Six of these, in three facing pairs, hold a linear actuator's body down on a flat plate. Measured from the body's centreline and the plate's face, the body is 42 mm wide and has a groove 2 mm deep in each flank, from 3 to 7.5 mm high. At each place the plate has two M4 threads, 28 mm from the centreline and 20 mm apart. A carriage passes 36 mm from the centreline, close over the plate. The actuator pushes along its own length with up to 213 N, about 36 N for each clamp. At 120 machines, 720 are needed a year.

Every useful feature runs the same way, so the part is an extruded 6063-T6 section, sawn to 40 mm, drilled and countersunk. A lip 2 mm long and 4 mm high enters the groove and bears on its lower wall. At the far side a heel 2.5 mm wide stands on the plate. The underside between them is relieved by 0.5 mm, so the screws' pull goes to lip and heel alone.

By the lever, the lip gets 38% of it. Two screws at 1 kN each press the body down with 760 N. At a friction of 0.15 that holds 114 N, against 36 needed. The face stays 0.5 mm off the body, so the lip can seat. The outer edge is 34 mm from the centreline, 2 mm clear of the carriage, and sunk heads keep the top flat.

CAD program (FreeCAD, mm):

```python
"""Short toe clamp."""

import FreeCAD as App
import Part
from FreeCAD import Vector

CLEAR = {2.5: 2.9, 3: 3.4, 4: 4.5, 5: 5.5, 6: 6.6, 8: 9}
SINK = 2.24  # ISO 10642 head, in thread diameters
BODY_W = 42
GROOVE_Z = (3, 7.5)
GROOVE_DEPTH = 2
TOE_HEEL, TOE_RELIEF, TOE_PLAY = 2.5, 0.5, 0.5  # a toe clamp stands on its heel and its lip alone
TOE_W = 34
TOE_H = 10
TOE_SCREW_Y = 28
SHORT_TOE_L = 40
TOE_INSET = 10


def toe_screws(size):
    return [(s * (size / 2 - TOE_INSET), TOE_SCREW_Y) for s in (-1, 1)]


HALF = BODY_W / 2
TOE_FACE, TOE_TIP = HALF + TOE_PLAY, HALF + TOE_PLAY - GROOVE_DEPTH
TOE_SECTION = [
    (TOE_FACE, TOE_RELIEF),
    (TOE_W - TOE_HEEL, TOE_RELIEF),
    (TOE_W - TOE_HEEL, 0),
    (TOE_W, 0),
    (TOE_W, TOE_H),
    (TOE_FACE, TOE_H),
    (TOE_FACE, GROOVE_Z[1] - 0.5),
    (TOE_TIP, GROOVE_Z[1] - 0.5),
    (TOE_TIP, GROOVE_Z[0]),
    (TOE_FACE, GROOVE_Z[0]),
]
size = SHORT_TOE_L

section = [Vector(-size / 2, y, z) for y, z in TOE_SECTION]
toe = Part.Face(Part.makePolygon(section + section[:1])).extrude(Vector(size, 0, 0))

# Countersunk M4 clearance hole, revolved about Z with its mouth at z = 0
d, mouth = CLEAR[4], SINK * 4
profile = [
    Vector(0, 0, 0),
    Vector(mouth / 2, 0, 0),
    Vector(d / 2, 0, (d - mouth) / 2),
    Vector(d / 2, 0, -TOE_H),
    Vector(0, 0, -TOE_H),
]
hole = Part.Face(Part.makePolygon(profile + profile[:1])).revolve(Vector(0, 0, 0), Vector(0, 0, 1), 360)

for x, y in toe_screws(size):
    toe = toe.cut(hole.translated(Vector(x, y, TOE_H)))

result = toe
Part.show(result)
```
